- Core of a wash head: empties and fills twelve wells at 9 mm pitch through two rows of needles.
- Datum: middle of its underside; y points back, z up.
- Needle plate, flush with the underside: 106 x 23 x 2 mm, corners 3 mm, M3 clearance holes at x 0 and ±42, y ±8.5. Its needles reach z 6: suction 1.6 mm at y -1.5, filling 1.1 mm (bore 0.7) at y 1.6.
- Silicone seal on that plate: 104.4 x 7 x 1.5 mm, to be squeezed by a fifth.
- Eight tubes from above, four for each row, on M3 nipples with 5 mm of thread.
- Two vent screws from above, M3 x 6 on 0.5 mm nylon washers, close the vents: filling at x -38.25, suction at x 38.25.
- Support behind: flat face at y 14, M3 threads at x ±54, z 6.
- Pressure and vacuum up to 0.5 bar.
- The floating head rests on its needle tips and may weigh about 2 N in all.
- Buffer, water, 70% ethanol; channels are brushed clean.
- 1,000 a year.

Two separate liquid paths, each shared evenly by twelve needles, call for two straight galleries in one solid block. Acetal resists the liquids and is light: 120 x 28 x 22 mm is 74 cm³, at most 104 g or 1.0 N, half the head's allowance. It is milled, because thick exact blocks mould badly.

- **Galleries, 3.2 mm:** 8.0 mm² each, against 4.6 mm² for all twelve filling bores, so in filling the needles and not the gallery set the flow. They run right through for a brush. Each end has an M5 thread and a conical seat for a sealing ball.
- **Different heights, z 15 and 11.6:** this leaves 3.3 mm between them; level, it would be 2.3 mm.
- **Ports:** suction and supply alternate at 8.5 mm. The suction gallery's crown lies 5.4 mm down, just below the nipples' threads.
- **Underside:** a 2 mm pocket sinks the needle plate, and a groove 1.2 mm deeper squeezes the seal by 0.3 mm.
- **Front screws:** counterbored 4 mm, so their heads sit inside.

The part in build123d (millimetres):

```python
"""Manifold."""

from functools import cache
from math import radians, tan
from build123d import *

PITCH = 9
COLUMNS = 12
HEAD_L = 120
HEAD_W = 28
HEAD_H = 22
HEAD_R = 3
HEAD_EDGE = 2
HEAD_PLUG, PLUG_BALL, HEAD_BORE, PORT_D, PORT_THREAD = (5, 5), 4, 3.2, 3, 6.5  # each plug presses a PTFE ball into its gallery's mouth
PLUG_SEAT = HEAD_PLUG[1] + (PLUG_BALL + (PLUG_BALL ** 2 - HEAD_BORE ** 2) ** 0.5) / 2
SUCTION, SUPPLY = (-2.7, 15), (2.8, 11.6)  # galleries (y, z) in the manifold
ASPIRATE_D = 1.6
ASPIRATE_Y = -1.5
DISPENSE_D = 1.1
DISPENSE_Y = 1.6
SOLE_L, SOLE_W, SOLE_T, SOLE_R, SOLE_THREAD = 106, 23, 2, 3, 7.5  # needle plate, sunk in the manifold's underside
SOLE_SCREWS = [(x, y) for x in (-42, 0, 42) for y in (-8.5, 8.5)]
GROOVE = (105.4, 11, 1.2)
NEEDLES = [(k - (COLUMNS - 1) / 2) * PITCH for k in range(COLUMNS)]  # pitch 9
PORT_PITCH, HEAD_SCREW_X, HEAD_SCREW_Z, HEAD_SCREW_SINK = 8.5, 54, 6, 4
PORTS = [(k - 3.5) * PORT_PITCH for k in range(8)]
SUCTION_PORTS, SUPPLY_PORTS = PORTS[0::2], PORTS[1::2]
VENTS = [(-4.5 * PORT_PITCH, SUPPLY), (4.5 * PORT_PITCH, SUCTION)]
TAP_DRILL, TAP_RUN = {2: 1.6, 3: 2.5, 4: 3.3, 5: 4.2, 8: 6.8}, 1.5


def rise(run, angle):
    return run * tan(radians(angle))


def facing(point, way):
    """The place at a point whose z axis points that way."""
    return Plane(point, z_dir=way).location


def bore(holes):
    """Cuts holes (place, diameter, depth, tapped); a tapped one has its drill run on below the thread."""
    for place, d, depth, tapped in holes:
        with Locations(place):
            Cylinder(d / 2, depth, align=DOWN, mode=Mode.SUBTRACT)
            if tapped:
                Cylinder(TAP_DRILL[d] / 2, depth + TAP_RUN, align=DOWN, mode=Mode.SUBTRACT)


X, Y, Z = Vector(1, 0, 0), Vector(0, 1, 0), Vector(0, 0, 1)
UP = (Align.CENTER, Align.CENTER, Align.MIN)
DOWN = (Align.CENTER, Align.CENTER, Align.MAX)


def gallery_holes(length, plug, *galleries):
    """The threads at both ends of galleries along x."""
    return [(facing((s * length / 2, y, z), s * X), plug[0], plug[1] + 1.5, False) for y, z in galleries for s in (-1, 1)]


HEAD_PORTS = [(x, SUCTION) for x in SUCTION_PORTS] + [(x, SUPPLY) for x in SUPPLY_PORTS]
NEEDLE_ROWS = [(ASPIRATE_D, ASPIRATE_Y, SUCTION[1]), (DISPENSE_D, DISPENSE_Y, SUPPLY[1])]
POCKETS = [(SOLE_L + 0.4, SOLE_W + 0.4, SOLE_T), (*GROOVE[:2], SOLE_T + GROOVE[2])]
POCKET_R, NEEDLE_PLAY = SOLE_R + 0.2, 0.2
PLUG_DRILL = TAP_DRILL[HEAD_PLUG[0]]
PLUG_DEPTH = PLUG_SEAT - rise((PLUG_DRILL - HEAD_BORE) / 2, 31)  # the tap drill's point leaves the seat


@cache
def make_manifold():
    with BuildPart() as manifold:
        with BuildSketch():
            RectangleRounded(HEAD_L, HEAD_W, HEAD_R)
        extrude(amount=HEAD_H)
        fillet(manifold.edges().group_by(Axis.Z)[-1], HEAD_EDGE)
        fillet(manifold.edges().group_by(Axis.Z)[0], HEAD_EDGE / 2)
        with BuildSketch(Plane.YZ):
            with Locations(SUCTION, SUPPLY):
                Circle(HEAD_BORE / 2)
        extrude(amount=HEAD_L / 2, both=True, mode=Mode.SUBTRACT)
        for at, d, depth, _ in gallery_holes(HEAD_L, HEAD_PLUG, SUCTION, SUPPLY):
            bore([(at, d, depth, False), (at, PLUG_DRILL, PLUG_DEPTH, False)])
            with Locations(at * Pos(0, 0, -PLUG_DEPTH)):
                Cone(HEAD_BORE / 2, PLUG_DRILL / 2, PLUG_SEAT - PLUG_DEPTH, align=DOWN, mode=Mode.SUBTRACT)
        for x, (y, z) in HEAD_PORTS + VENTS:
            with Locations((x, y, HEAD_H)):
                Hole(PORT_D / 2, PORT_THREAD)
                Hole(TAP_DRILL[PORT_D] / 2, HEAD_H - z)
        for length, width, depth in POCKETS:  # for the needle plate and its gasket
            with BuildSketch():
                RectangleRounded(length, width, POCKET_R)
            extrude(amount=depth, mode=Mode.SUBTRACT)
        bore([(facing((x, y, SOLE_T), -Z), 3, SOLE_THREAD, True) for x, y in SOLE_SCREWS])
        for d, y, z in NEEDLE_ROWS:
            with Locations(*[(x, y) for x in NEEDLES]):
                Cylinder((d + NEEDLE_PLAY) / 2, z, align=UP, mode=Mode.SUBTRACT)
        with Locations(*[facing((x, -HEAD_W / 2, HEAD_SCREW_Z), -Y) for x in (-HEAD_SCREW_X, HEAD_SCREW_X)]):
            CounterBoreHole(1.6, 3, HEAD_SCREW_SINK)
    return manifold.part


result = make_manifold()
```
